On a drone's landing gear, this joint connects one strut to one skid. Datum: the point where their axes meet.

- Skid: a carbon tube, 14 mm outside and 13 mm inside, that runs through the joint unbroken.
- Strut: the same tube, square to the skid. Its end must stop 9 mm from the datum.
- The strut leans 32.5° from the vertical when the drone stands.
- Rubber feet, 19 mm across, sit on the skid's ends. The joint must not touch flat ground before they do.
- A hard landing sends an estimated 170 N up through the skid: about 143 N along the strut and 91 N across it.
- Both tubes are thin and must not be drilled.
- Wet grass, grit and sun, -20 to +45 °C.
- Needed: 24,000 a year.

Thin carbon tubes dislike holes and point loads, so the joint grips them in long glued sleeves. PA6-GF30 is stiff enough, bonds once it is roughened and moulds in one shot, with a slide for each of the three bores. The mould parts in the plane of both axes.

The skid's sleeve is 36 mm long and 17.4 mm across. That is 8.7 mm below the axis, against 9.5 mm for the feet, so it stays clear of the ground.

The strut's socket ends 40 mm from the datum and holds 31 mm of tube, over twice its diameter, to spread the 91 N side load. Its floor stops the tube at 9 mm and leaves almost 2 mm of nylon over the skid.

The bores are 14.15 mm at their inner ends, which leaves a thin film of glue. They open by 0.6° toward the mouths, so that the slides draw.

The model, in build123d:

```python
"""Skid tee."""

import math
from functools import cache
from build123d import *

RIB_DRAFT = 0.6
TUBE_D = 14
SLEEVE_D = 17.4
TEE_LENGTH = 36
TEE_SOCKET = 40


def boss(places, d, start, end, draft=0, plane=Plane.XY, mode=Mode.ADD):
    """Round posts, d across at their end; with draft they thicken toward their start."""
    root = d / 2 + abs(end - start) * math.tan(math.radians(draft))
    low, high = (root, d / 2) if end > start else (d / 2, root)
    with Locations(*[plane.location * Pos(x, y, (start + end) / 2) for x, y in places]):
        Cone(low, high, abs(end - start), mode=mode) if draft else Cylinder(d / 2, abs(end - start), mode=mode)


CENTRE = [(0, 0)]
TUBE_FIT = TUBE_D + 0.15  # room for the glue
TEE_STOP = SLEEVE_D / 2 + 0.3
ALONG_SKID = Plane.XZ  # levels are -y


@cache
def tee_bores():
    with BuildPart() as bores:
        for side in (1, -1):
            boss(CENTRE, TUBE_FIT, side * TEE_LENGTH / 2, 0, RIB_DRAFT, plane=ALONG_SKID)
        boss(CENTRE, TUBE_FIT, TEE_SOCKET, TEE_STOP, RIB_DRAFT)
    return bores.part


with BuildPart() as tee:
    boss(CENTRE, SLEEVE_D, -TEE_LENGTH / 2, TEE_LENGTH / 2, plane=ALONG_SKID)
    boss(CENTRE, SLEEVE_D - 0.4, 0, TEE_SOCKET)
    add(tee_bores(), mode=Mode.SUBTRACT)

result = tee.part
```
